We need the lid of a servo's gear room, which also mounts the servo. Heights are from its lower joint, 40.3 x 20.2 mm; X is from the middle.

- Tray: four grommets for 4.3 mm holes on 48 x 10 mm, mounting face at 0.
- Deck below: 3.4 mm sockets, 3 mm deep, at X ±17.6, Y ±7.6. 2 mm screws rise through them to 5.7.
- Output, X -10: bearing 10 x 2.5 mm from 9.2, loaded to 450 N; 5.9 mm spline from 13.
- Gear pins, 2 mm, at X 0.5 and 10.1, ending at 10.8. Their 4 x 1.5 mm bushes face down at 8.6.
- Wheels: 16.6 mm at X -10, up to 5.95; 14.8 mm at X 0.5, 6.3 to 8.5; 16 mm at X 10.1, up to 1.15.
- A 2 mm stop pin circles the output at 5.6 mm radius, up to 8.75. Stop it 100° either side of -X, against 2.25 N·m.
- Label, 13.5 x 10 x 0.2 mm, glued on top at X 3.5.

Expect grit and drops. 20,000 yearly.

Bearing, pins, stops and ears all meet here, which makes it a moulding: PA6-GF30, 1.3 mm walls, 1.5° draft. The two bushes are moulded in, so the tool sets their distance from the bearing seat. That seat is 9.97 mm, a 0.03 mm press.

The pins end 2.2 mm past the mouths of their bushes. Four 3.3 mm spigots reach 2.8 mm into the deck, so they guide the cover before the pins arrive. Each has a 1.7 mm pilot in which the screw forms its thread.

At the stops the pin presses with 2.25 / 0.0056 = 402 N. Cradles of 2.05 mm, cut back to 5.1 mm radius so that the bearing can pass, spread that over 1.58 x 2.25 mm, below the pin's 0.2 mm chamfer, about 113 MPa; a flat face would take it on a line. Damp PA6-GF30 breaks at about 110 MPa, so the stops as drawn miss their 2.25 N·m. The cover must change to PA6-GF50, which breaks at about 150 MPa damp: try damp covers of it at 2.25 N·m, and the screws in their pilots, before release. The blocks behind are cored to avoid thick sections.

The ears are 2.5 mm thick, with a rounded rib between each pair of holes. The holes open outward through 2.2 mm slots.

CAD program (CadQuery, mm):

```python
"""Top cover, in the servo's frame: Z = 0 is the servo's underside, and the cover's lower joint lies at Z = 32."""

import math
import cadquery as cq

LENGTH = 40.3
WIDTH = 20.2
WALL = 1.3
COVER_Z = 32
ROOF_Z = 44
BOSS_Z = 45
DRAFT = 1.5
LEAD_IN = 0.2
MOUTH = 0.3
SCREW_X, SCREW_Y = 17.6, 7.6
SCREWS = [(sx * SCREW_X, sy * SCREW_Y) for sx in (-1, 1) for sy in (-1, 1)]
SCREW_D = 2
SCREW_PILOT = 1.7
SPIGOT_D, SPIGOT_H = 3.3, 2.8  # the spigots enter the deck before the gear pins reach their bushes
SECOND_PINION_TEETH, THIRD_WHEEL_TEETH, THIRD_WHEEL_MODULE, THIRD_WHEEL_SHIFT = 12, 36, 0.4, -0.5
THIRD_PINION_TEETH, OUTPUT_WHEEL_TEETH, OUTPUT_WHEEL_MODULE = 10, 32, 0.5
THIRD_WHEEL_TIP_D = THIRD_WHEEL_MODULE * (THIRD_WHEEL_TEETH + 2 + 2 * THIRD_WHEEL_SHIFT)
OUTPUT_X = -10
CENTRE_X = OUTPUT_X + OUTPUT_WHEEL_MODULE * (THIRD_PINION_TEETH + OUTPUT_WHEEL_TEETH) / 2
FAR_X = CENTRE_X + THIRD_WHEEL_MODULE * (SECOND_PINION_TEETH + THIRD_WHEEL_TEETH) / 2
PIN_D = 2
FACE_GAP = 0.05
EDGE = 0.1
BUSH_D, BUSH_L, BUSH_BORE, BUSH_PROUD, COVER_BUSH_Z = 4, 1.5, PIN_D, 0.2, 40.6  # the gears have 0.2 of end play between the bushes
COVER_BUSHES = [cq.Location((x, 0, COVER_BUSH_Z + BUSH_L), (180, 0, 0)) for x in (CENTRE_X, FAR_X)]
UPPER_BEARING_OUTER, UPPER_BEARING_D, UPPER_BEARING_WIDTH, UPPER_BEARING_Z = 8.8, 10, 2.5, 41.2
RING_RELIEF = 0.2
NYLON_SEAT_GRIP = 0.03
STOP_R = 5.6
STOP_CRADLE_D = 2.05
TRAVEL = 100
EAR_SPAN, EAR_T, EAR_R, HOLE_PITCH_X, HOLE_PITCH_Y, HOLE_D, SLOT_W, THROAT_ANGLE = 54, 2.5, 2.5, 48, 10, 4.3, 2.2, 30
EAR_RIB_W, EAR_RIB_H, EAR_RIB_FOOT, EAR_RIB_TOE, EAR_RIB_TOE_FOOT, EAR_RIB_R, EAR_RIB_BLEND = 1.6, 2.2, 2.4, 0.8, 3.2, 0.7, 1.2
HOOD_R, NOSE_X, NOSE_ANGLE = 3, -17, 56
BOSS_D, SHAFT_HOLE, BOSS_EDGE_R, BOSS_BLEND = 11.5, 6.4, 0.4, 0.4
INDEX_Y, INDEX_D, INDEX_DEPTH = 4.8, 0.7, 0.15
STEP_X, STEP_ANGLE, RIDGE_Z, RIDGE_Y, RIDGE_R = 12, 65, 43.6, 6.7, 3.5
TROUGH_Z, TROUGH_ANGLE, FACET_X, FACET_ANGLE = 42.7, 10, 13.7, 19
LABEL_X, LABEL_L, LABEL_W, LABEL_R, LABEL_T, LABEL_PLAY = 3.5, 13.5, 10, 1.2, 0.2, 0.2
PLINTH_X, PLINTH_L, PLINTH_W, PLINTH_R, PLINTH_H = 3.2, 16, 12, 2, 0.4
COLUMN_R, PILOT_TOP_Z, BEARING_BOSS_D, BUSH_BOSS_D, PIN_POCKET_Z = 2, 40.3, 12.6, 6.4, 43.1
RIB_W, RIB_Z, STOP_BLOCK_L, STOP_BLOCK_Z, STOP_BLOCK_R, WHEEL_ROOM = 0.9, 41.4, 5.5, 38.3, 5.1, 0.4
STOP_CORE_D, STOP_CORE_X, STOP_CORE_Y, STOP_CORE_Z = 1.8, -5.6, 7.4, 41.5
BASE_DRAFT = 1


def level(z):
    return cq.Workplane("XY", origin=(0, 0, z))


def polar(r, angle):
    return r * math.cos(angle), r * math.sin(angle)


def rounded_rect(length, width, radius, points=((0, 0),)):
    """A rectangle with rounded corners about each point."""
    return cq.Sketch().push(list(points)).rect(length, width).reset().vertices().fillet(radius).reset()


def corner_columns(radius):
    """Four corner fills, each rounded about its screw."""
    centres = [(x + math.copysign(radius, x), y + math.copysign(radius, y)) for x, y in SCREWS]
    return rounded_rect(4 * radius, 4 * radius, radius, centres)


def slope(x, z, angle, offset=0):
    """The space above a plane through (x, z) that falls toward +X by angle."""
    normal = (math.sin(math.radians(angle)), 0, math.cos(math.radians(angle)))
    return (
        cq.Workplane(cq.Plane((x, 0, z), (0, 1, 0), normal))
        .workplane(offset=offset)
        .rect(4 * LENGTH, 4 * LENGTH)
        .extrude(2 * LENGTH)
    )


def bush_blank():
    """The outside of a pin bush, and so the room that it takes in a moulding; its mouth is at the top."""
    return cq.Workplane("XY").circle(BUSH_D / 2).extrude(BUSH_L).faces(">Z").edges().chamfer(EDGE)


def hood(top, inset=0):
    """The drafted body of the top cover, with its sloping nose and rounded long edges."""
    return (
        level(COVER_Z)
        .rect(LENGTH - 2 * inset, WIDTH - 2 * inset)
        .extrude(top - COVER_Z, taper=DRAFT)
        .cut(slope(NOSE_X, ROOF_Z, -NOSE_ANGLE, -inset))
        .edges()
        # All but the lower edges and the creases across the nose
        .filter(lambda e: e.Center().z > COVER_Z + 1 and (e.Center().x > 0 or abs(e.Center().y) > 1))
        .fillet(HOOD_R - inset)
    )


def cover_tail():
    """Beyond the step: two round ridges with a trough between them, cut to oval facets."""
    ridges = (
        cq.Workplane("YZ")
        .pushPoints([(side * RIDGE_Y, RIDGE_Z + FACE_GAP - RIDGE_R) for side in (-1, 1)])
        .circle(RIDGE_R)
        .extrude(LENGTH / 2)
    )
    trough = (
        cq.Workplane("YZ")
        .center(0, ROOF_Z)
        .rect(2 * RIDGE_Y, 2 * RIDGE_R)
        .extrude(LENGTH / 2)
        .cut(ridges)
        .intersect(slope(STEP_X, TROUGH_Z, TROUGH_ANGLE))
    )
    beyond = cq.Workplane("YZ", origin=(STEP_X - 1, 0, 0)).rect(4 * LENGTH, 4 * LENGTH).extrude(LENGTH)
    return hood(RIDGE_Z).intersect(beyond).cut(trough).cut(slope(FACET_X, RIDGE_Z, FACET_ANGLE))


def ear_rib_section(foot, height):
    """A rounded ridge that blends into the ear; it starts just under the ear's face."""
    toe = foot / 2 + EAR_RIB_BLEND
    half = [(toe, -1), (toe, -FACE_GAP), (foot / 2, -FACE_GAP), (EAR_RIB_W / 2, height)]
    return (
        cq.Sketch()
        .polygon([*half, *[(-y, z) for y, z in half[::-1]], half[0]])
        .vertices("<<X[1] or >>X[1]")
        .fillet(EAR_RIB_BLEND)
        .reset()
        .vertices(">Y")
        .fillet(EAR_RIB_R)
        .reset()
    )


def ear_rib():
    start, end = LENGTH / 2 - 0.5, EAR_SPAN / 2 - 0.2
    return (
        cq.Workplane(cq.Plane((start, 0, COVER_Z + EAR_T), (0, 1, 0), (1, 0, 0)))
        .placeSketch(
            ear_rib_section(EAR_RIB_FOOT, EAR_RIB_H),
            ear_rib_section(EAR_RIB_TOE_FOOT, EAR_RIB_TOE).moved(cq.Location((0, 0, end - start))),
        )
        .loft()
    )


def grommet_hole():
    """A round hole that narrows into its slot, open toward +X."""
    x, y = polar(HOLE_D / 2, math.radians(90 - THROAT_ANGLE))
    throat = x + (y - SLOT_W / 2) / math.tan(math.radians(THROAT_ANGLE))
    return (
        level(COVER_Z)
        .moveTo(x, y)
        .threePointArc((-HOLE_D / 2, 0), (x, -y))
        .lineTo(throat, -SLOT_W / 2)
        .lineTo(HOLE_D, -SLOT_W / 2)
        .lineTo(HOLE_D, SLOT_W / 2)
        .lineTo(throat, SLOT_W / 2)
        .close()
        .extrude(EAR_T)
    )


def output_boss():
    """Rounded at its edge, blended into the roof, and marked at neutral."""
    rim, roof = BOSS_D / 2, ROOF_Z - FACE_GAP
    section = (
        cq.Sketch()
        .polygon([
            (0, roof - EDGE),
            (rim + 2 * BOSS_BLEND, roof - EDGE),
            (rim + 2 * BOSS_BLEND, roof),
            (rim, roof),
            (rim - FACE_GAP, BOSS_Z),
            (0, BOSS_Z),
            (0, roof - EDGE),
        ])
        .vertices(">>X[-3]")
        .fillet(BOSS_EDGE_R)
        .reset()
        .vertices(">>X[-2]")
        .fillet(BOSS_BLEND)
        .reset()
    )
    index = cq.Solid.makeCone(
        INDEX_D / 2 - INDEX_DEPTH, INDEX_D / 2, INDEX_DEPTH, cq.Vector(0, INDEX_Y, BOSS_Z - INDEX_DEPTH)
    )
    return cq.Workplane("XZ").placeSketch(section).revolve(360, (0, 0, 0), (0, 1, 0)).cut(index)


def cover_skin():
    """The outside of the top cover."""
    skin = (
        hood(ROOF_Z)
        .cut(slope(STEP_X, ROOF_Z, STEP_ANGLE))
        .cut(cq.Workplane("XY", origin=(STEP_X + 1, 0, 0)).box(LENGTH, LENGTH, BOSS_Z, centered=(False, True, False)))
        .union(cover_tail())
    )
    # Ears with open grommet holes
    skin = skin.union(level(COVER_Z).placeSketch(rounded_rect(EAR_SPAN, WIDTH, EAR_R)).extrude(EAR_T, taper=DRAFT))
    hole = grommet_hole()
    for angle in (0, 180):
        for side in (-1, 1):
            skin = skin.cut(
                hole.translate((HOLE_PITCH_X / 2, side * HOLE_PITCH_Y / 2, 0)).rotate((0, 0, 0), (0, 0, 1), angle)
            )
    rib = ear_rib()
    skin = skin.union(rib).union(rib.rotate((0, 0, 0), (0, 0, 1), 180))
    # Label plinth and output boss
    plinth = (
        level(ROOF_Z)
        .placeSketch(rounded_rect(PLINTH_L, PLINTH_W, PLINTH_R, [(PLINTH_X, 0)]))
        .extrude(PLINTH_H, taper=20)
    )
    label = (
        level(ROOF_Z + PLINTH_H - LABEL_T)
        .placeSketch(
            rounded_rect(LABEL_L + 2 * LABEL_PLAY, LABEL_W + 2 * LABEL_PLAY, LABEL_R + LABEL_PLAY, [(LABEL_X, 0)])
        )
        .extrude(LABEL_T)
    )
    return skin.union(plinth).cut(label).union(output_boss().translate((OUTPUT_X, 0, 0)))


def gear_room():
    """The inside of the top cover."""
    boss_z = COVER_BUSH_Z + BUSH_PROUD
    pins = [(CENTRE_X, 0), (FAR_X, 0)]
    room = hood(ROOF_Z - WALL, WALL).cut(slope(STEP_X, TROUGH_Z, TROUGH_ANGLE, -WALL))
    # Screw columns, bosses and ribs
    columns = level(COVER_Z).placeSketch(corner_columns(COLUMN_R)).extrude(ROOF_Z - COVER_Z, taper=-BASE_DRAFT)
    bearing_boss = (
        level(UPPER_BEARING_Z)
        .moveTo(OUTPUT_X, 0)
        .circle(BEARING_BOSS_D / 2)
        .extrude(ROOF_Z - UPPER_BEARING_Z, taper=-DRAFT)
    )
    room = room.cut(columns).cut(bearing_boss)
    for x, y in pins:
        room = room.cut(level(boss_z).moveTo(x, y).circle(BUSH_BOSS_D / 2).extrude(ROOF_Z - boss_z, taper=-DRAFT))
    ribs = (
        level(RIB_Z)
        .rect(FAR_X - OUTPUT_X, RIB_W)
        .extrude(ROOF_Z - RIB_Z)
        .pushPoints(pins)
        .rect(RIB_W, WIDTH)
        .extrude(ROOF_Z - RIB_Z)
    )
    room = room.cut(ribs)
    # Two cored blocks along the walls end the stop pin's channel, each with a cradle for the pin
    block_h = ROOF_Z - STOP_BLOCK_Z
    channel = level(STOP_BLOCK_Z).moveTo(OUTPUT_X, 0).circle(STOP_BLOCK_R).extrude(block_h)
    wheel = level(STOP_BLOCK_Z).moveTo(CENTRE_X, 0).circle(THIRD_WHEEL_TIP_D / 2 + WHEEL_ROOM).extrude(block_h)
    cradle = level(STOP_BLOCK_Z).moveTo(STOP_R, 0).circle(STOP_CRADLE_D / 2).extrude(block_h)
    for side in (-1, 1):
        block = (
            level(STOP_BLOCK_Z)
            .moveTo(WIDTH / 2, -side * (STOP_BLOCK_L + LEAD_IN) / 2)
            .rect(WIDTH - STOP_BLOCK_R, STOP_BLOCK_L - LEAD_IN)
            .extrude(block_h)
            .cut(cradle)
            .rotate((0, 0, 0), (0, 0, 1), side * (180 - TRAVEL))
            .translate((OUTPUT_X, 0, 0))
            .cut(channel)
            .cut(wheel)
        )
        room = room.cut(block)
    for side in (-1, 1):
        room = room.union(
            cq.Workplane(
                obj=cq.Solid.makeCone(
                    STOP_CORE_D / 2,
                    STOP_CORE_D / 2 - EDGE,
                    STOP_CORE_Z - STOP_BLOCK_Z,
                    cq.Vector(STOP_CORE_X, side * STOP_CORE_Y, STOP_BLOCK_Z),
                )
            )
        )
    # Seat of the upper bearing; the two moulded-in bushes, whose core pins run on at the bore's size to leave room for the pins' ends
    seat = (UPPER_BEARING_D - NYLON_SEAT_GRIP) / 2
    bearing_seat = (
        cq.Workplane("XZ", origin=(OUTPUT_X, 0, UPPER_BEARING_Z))
        .polyline([
            (0, 0),
            (seat + EDGE, 0),
            (seat, LEAD_IN),
            (seat, UPPER_BEARING_WIDTH),
            (UPPER_BEARING_OUTER / 2, UPPER_BEARING_WIDTH),
            (UPPER_BEARING_OUTER / 2, UPPER_BEARING_WIDTH + RING_RELIEF),
            (SHAFT_HOLE / 2, UPPER_BEARING_WIDTH + RING_RELIEF),
            (SHAFT_HOLE / 2, BOSS_Z - UPPER_BEARING_Z),
            (0, BOSS_Z - UPPER_BEARING_Z),
        ])
        .close()
        .revolve(360, (0, 0, 0), (0, 1, 0))
    )
    room = room.union(bearing_seat)
    for place in COVER_BUSHES:
        room = room.union(cq.Workplane(obj=bush_blank().val().moved(place)))
    return room.union(level(boss_z).pushPoints(pins).circle(BUSH_BORE / 2).extrude(PIN_POCKET_Z - boss_z))


# Spigots guide it onto the deck; the case screws form their threads in them and in the columns above
cover = (
    cover_skin()
    .cut(gear_room())
    .union(level(COVER_Z - SPIGOT_H).pushPoints(SCREWS).circle(SPIGOT_D / 2).extrude(SPIGOT_H))
    .faces("<Z")
    .edges()
    .chamfer(MOUTH)
)
for x, y in SCREWS:
    mouth = cq.Vector(x, y, COVER_Z - SPIGOT_H)
    cover = cover.cut(
        cq.Workplane(
            obj=cq.Solid.makeCone(SCREW_PILOT / 2, SCREW_PILOT / 2 - EDGE, PILOT_TOP_Z - COVER_Z + SPIGOT_H, mouth)
        )
    ).cut(cq.Workplane(obj=cq.Solid.makeCone(SCREW_D / 2, 0, SCREW_D / 2, mouth)))

result = cover
```
